On the front of a gait trainer's column, a status display needs a wipeable housing on the patient's right, five a year. Measured outward from the column's centreline and upward from a seam line, a centre spine ends at 19.5 mm, a lower shell ends 1 mm below the seam, and the column's flat face runs out to 312 and up to 227; its 5 mm holes, in 1.5 mm sheet, are at 40, 142 and 225, 22 for 4.2 × 13 mm tapping screws driven from inside the column. The display module, 102 × 82 × 12 mm with a 4 inch view, centres on 119, 61 and faces the therapist in front, its cable comes through the column's face behind it, and the patient's lifting rope hangs 478 mm forward of that face.

Five a year will not pay for a mould, and this shell has deep bosses, a window and a sloped corner. Sintered PA12 makes them in one piece, with no supports to remove. Bare, it is grainy and porous, holds dirt and does not wipe clean, so the shell is vapour-smoothed before it is fitted. Solvent vapour melts the grains at the surface into a closed skin, and adds no thickness that would eat into the gaps round the shell.

The shell is open toward the column and 160 mm deep, with 4 mm walls. The screws come from behind, so the front shows none. Two 12 mm bosses run from the front wall back to the column's face, with 3.3 mm pilot holes 15 mm deep. The screws reach 11.5 mm into them.

An 88 × 68 mm window, rounded by 10 mm at the corners, frames the view. At 4:3 a 4 inch view is 81 × 61 mm, and its corners stay 0.7 mm inside the rounding. The module is 7 mm larger on every side, which gives a ledge to glue it to. Above the window is a 119 × 9 mm groove, only 2 mm deep. A slot right through the wall would open 3.5 mm above the module, and liquid from a wet wipe could run in onto the display. The groove leaves 2 mm of wall to keep it out.

The shell starts 0.5 mm from the spine and 2 mm above the lower shell, so printing tolerance does not make them clash. The front edges taper in by 3 mm.

The model, in CadQuery:

```python
"""Upper head right, of sintered PA12, vapour-smoothed so that it wipes clean.

x runs from the column's centreline toward the patient's left, so the finished shell lies at negative x.
z runs up from the floor, with the seam at 1893. The column's face is y = 560, and the shell's front looks along -y.
"""

import cadquery as cq

SHEET_PILOT = 3.3
COLUMN_Y = (560, 920)
HEAD_X, HEAD_Y, HEAD_Z, HEAD_SEAM, HEAD_WALL = (20, 250), 400, (1795, 2055), 1893, 4
HEAD_WINDOW, HEAD_SLIT = ((75, 163), (1920, 1988)), ((82, 192), 2003)
HEAD_SCREWS = {"upper": ((40, 2035), (225, 1915))}


def beside(points, gap):
    """An open line moved to its left."""
    runs = [(cq.Vector(*b) - cq.Vector(*a)).normalized() for a, b in zip(points, points[1:])]
    lefts = [cq.Vector(-d.y, d.x) for d in runs[:1] + runs + runs[-1:]]
    moved = [cq.Vector(*p) + (a + b) * (gap / (1 + a.dot(b))) for p, a, b in zip(points, lefts, lefts[1:])]
    return [(p.x, p.y) for p in moved]


def at_y(y):
    """A workplane at y, with x and z as its axes, facing the shell's front."""
    return cq.Workplane("XZ", origin=(0, y, 0))


def head_shell(line, key):
    """A head shell, open toward the column, with the bosses for its screws."""
    back = COLUMN_Y[0]

    def ring(gap):
        return beside(line[-1:] + line + line[:1], gap)[1:-1]

    front = (
        at_y(HEAD_Y + 8)
        .polyline(line).close()
        .workplane(offset=8)
        .polyline(ring(3)).close()
        .loft(ruled=True)
    )
    cavity = at_y(back).polyline(ring(HEAD_WALL)).close().extrude(back - HEAD_Y - HEAD_WALL)
    posts = at_y(back).pushPoints(HEAD_SCREWS[key]).circle(12 / 2).extrude(back - HEAD_Y - 1)
    pilots = at_y(back).pushPoints(HEAD_SCREWS[key]).circle(SHEET_PILOT / 2).extrude(15)
    return (
        at_y(back)
        .polyline(line).close()
        .extrude(back - HEAD_Y - 8)
        .union(front)
        .cut(cavity)
        .union(posts)
        .cut(pilots)
    )


def upper_head():
    (near, far), top = HEAD_X, HEAD_Z[1]
    shell = head_shell([(near, HEAD_SEAM + 1), (far - 4, HEAD_SEAM + 1), (far, top - 32), (far - 36, top), (near, top)], "upper")

    (left, right), (low, high) = HEAD_WINDOW
    window = (
        at_y(HEAD_Y + HEAD_WALL)
        .center((left + right) / 2, (low + high) / 2)
        .rect(right - left, high - low)
        .extrude(HEAD_WALL)
        .edges("|Y").fillet(10)
    )

    (start, end), height = HEAD_SLIT
    groove = at_y(HEAD_Y + 2).center((start + end) / 2, height).slot2D(end - start + 9, 9).extrude(2)
    return shell.cut(window).cut(groove)  # a blind groove, which lets no liquid in


result = upper_head().mirror("YZ")
```
